This housing carries a zoom camera that swings in a fork; 60 a year. Origin on the swing axis: x along it, z along the line of sight.

- Fork: cheeks at x ±23.5, back wall 43 mm from the axis; swing ±135°.
- Camera module: 27.8 (x) by 35.8 by 42 mm, its front at z = 22. Its plug needs 5.5 mm behind it.
- Face plate with bezel: 46 x 58 mm, 7.5 thick, on z = 22. M3 screws at (±15, ±24.5) enter 6.5 mm. It needs a seal.
- Pivots, pressed in from both sides: spigot 10.04 js6 from |x| 18.8 to 23, then a 7.5 mm hexagon inward to 14.3 right and 16.8 left. An 18 mm flange seats at |x| = 23 over a 13 x 1.5 O-ring.
- A 1.5 mm lead enters through the left pivot and runs to the plug.

The drive gives up to 1.3 N m. Inside is gas at 0.8 bar, outside sewage.

The head must turn past the fork's back wall, so its rear is a half-cylinder of 29 mm radius about the swing axis. With the face fitted, the furthest corner sweeps √(29² + 29.5²) = 41.4 mm, inside the 43 mm limit. A 46 mm width leaves 0.5 mm at each cheek.

I mill it from a block of 6061-T6 and anodise it. One pocket, 28 x 36 x 42.5 mm, opens to the front and takes the module. A depth of 42 mm would leave the 42 mm module no play: one that is 0.3 mm too long would hold the face plate off and cut the O-ring's squeeze from 0.35 to 0.05 mm. In the 0.5 mm behind the module, beside the channel, goes 1 mm of soft foam, to keep its front at z = 22; it is open-cell, so that the gas doesn't flatten it. The thinnest wall is at the pocket's rear edge: 29 − √(18² + 20.5²) = 1.7 mm. A narrower channel runs down the left side and 5.5 mm deeper behind the module, for the lead and its plug.

The pivot bores are 10 H7, so the spigots are about 0.02 to 0.045 mm tight. Hexagons behind them carry the torque; they are broached through into the pocket, as a milling cutter would leave their corners round. The O-ring grooves, one round each bore and one round the front opening, are cut in flat faces. The four M3 holes are blind and lie outside the front seal.

The model, in FreeCAD:

```python
"""Camera head. Its origin lies on the swing axis; z points along the line of sight."""

import FreeCAD as App
import Part
from FreeCAD import Vector
import math

THIN_W = 2.1
THIN_DEPTH = 1.15
TRUNNION_HEX = 7.5
TRUNNION_HEX_X = 18.8
TRUNNION_SPIGOT = 10
TRUNNION_RING_D = 14.5
HEAD_HALF = 23
HEAD_R = 29
HEAD_FRONT = 22
HEAD_POCKET = (28, 36, 42.5)  # 0.5 deeper than the zoom module, for soft foam behind it
CHANNEL_X, CHANNEL_W, PLUG_ROOM = 16.5, 11, 5.5  # the zoom module's lead runs down its left side to a plug behind it
FACE_SCREWS = [(a * 15, b * 24.5) for a in (1, -1) for b in (1, -1)]
PITCH = {2: 0.4, 2.5: 0.45, 3: 0.5, 4: 0.7, 5: 0.8, 6: 1, 8: 1.25}


def tap_depths(d, grip):
    """How deep a blind hole is threaded and drilled, for a screw that enters by grip."""
    thread = round(grip + 1.5 * PITCH[d], 1)
    return thread, round(thread + 1.6 * PITCH[d], 1)


def tap(d, grip, mouth):
    """A blind tapped hole: thread, run-out and the drill's point."""
    (thread, drilled), core = tap_depths(d, grip), (d - PITCH[d]) / 2
    down = Vector(0, 0, -1)
    hole = Part.makeCylinder(d / 2, thread, mouth, down)
    run_out = Part.makeCylinder(core, drilled - thread, mouth + down * thread, down)
    point = Part.makeCone(core, 0, core * math.tan(math.radians(20)), mouth + down * drilled, down)
    return hole.multiFuse([run_out, point])


def bore(d, depth, lead, mouth, down):
    """A round hole from its mouth, with a lead-in chamfer."""
    chamfer = Part.makeCone(d / 2 + lead, d / 2, lead, mouth, down)
    return chamfer.fuse(Part.makeCylinder(d / 2, depth - lead, mouth + down * lead, down))


def block(x, y, z, radius):
    """A block or pocket between two values on each axis, with rounded upright corners."""
    box = Part.makeBox(x[1] - x[0], y[1] - y[0], z[1] - z[0], Vector(x[0], y[0], z[0]))
    middle = (z[0] + z[1]) / 2
    return box.makeFillet(radius, [e for e in box.Edges if abs(e.CenterOfMass.z - middle) < 1e-6])


def span(half):
    return -half, half


# The path of the O-ring round the opening: half sizes and corner radius
FACE_RING = (CHANNEL_X + 2.2, HEAD_POCKET[1] / 2 + 2.2, 4.5 + 2.2)


def face_ring_block(offset):
    """The block inside the O-ring's path, grown by an offset."""
    half_x, half_y, radius = FACE_RING
    return block(span(half_x + offset), span(half_y + offset), (HEAD_FRONT - THIN_DEPTH, HEAD_FRONT), radius + offset)


a = Vector(-HEAD_HALF, -HEAD_R, HEAD_FRONT)
b = Vector(-HEAD_HALF, -HEAD_R, 0)
c = Vector(-HEAD_HALF, 0, -HEAD_R)
d = Vector(-HEAD_HALF, HEAD_R, 0)
e = Vector(-HEAD_HALF, HEAD_R, HEAD_FRONT)
profile = Part.Wire([
    Part.LineSegment(a, b).toShape(),
    Part.Arc(b, c, d).toShape(),
    Part.LineSegment(d, e).toShape(),
    Part.LineSegment(e, a).toShape(),
])
head = Part.Face(profile).extrude(Vector(2 * HEAD_HALF, 0, 0))
head = head.makeChamfer(2, [
    edge for edge in head.Edges
    if abs(abs(edge.CenterOfMass.x) - HEAD_HALF) < 1e-6 and edge.CenterOfMass.z < HEAD_FRONT - 1
])

head = head.cut(block(span(HEAD_POCKET[0] / 2), span(HEAD_POCKET[1] / 2), (HEAD_FRONT - HEAD_POCKET[2], HEAD_FRONT), 4.5))
head = head.cut(block((-CHANNEL_X, CHANNEL_W), span(CHANNEL_W / 2), (HEAD_FRONT - HEAD_POCKET[2] - PLUG_ROOM, HEAD_FRONT), 5.2))
head = head.cut(face_ring_block(THIN_W / 2).cut(face_ring_block(-THIN_W / 2)))
for x, y in FACE_SCREWS:
    head = head.cut(tap(3, 6.5, Vector(x, y, HEAD_FRONT)))

for s in (1, -1):
    mouth, inward = Vector(s * HEAD_HALF, 0, 0), Vector(-s, 0, 0)
    head = head.cut(bore(TRUNNION_SPIGOT, HEAD_HALF - TRUNNION_HEX_X + 0.3, 0.3, mouth, inward))
    ring = Part.makeCylinder((TRUNNION_RING_D + THIN_W) / 2, THIN_DEPTH, mouth, inward)
    ring = ring.cut(Part.makeCylinder((TRUNNION_RING_D - THIN_W) / 2, THIN_DEPTH, mouth, inward))
    head = head.cut(ring)

hex_r = TRUNNION_HEX / 2 / math.cos(math.radians(30))
corners = [
    Vector(-HEAD_HALF, hex_r * math.cos(math.radians(angle)), hex_r * math.sin(math.radians(angle)))
    for angle in range(30, 390, 60)
]
hexagon = Part.Face(Part.makePolygon(corners + corners[:1]))
head = head.cut(hexagon.extrude(Vector(2 * HEAD_HALF, 0, 0)))

result = head.removeSplitter()
Part.show(result)
```
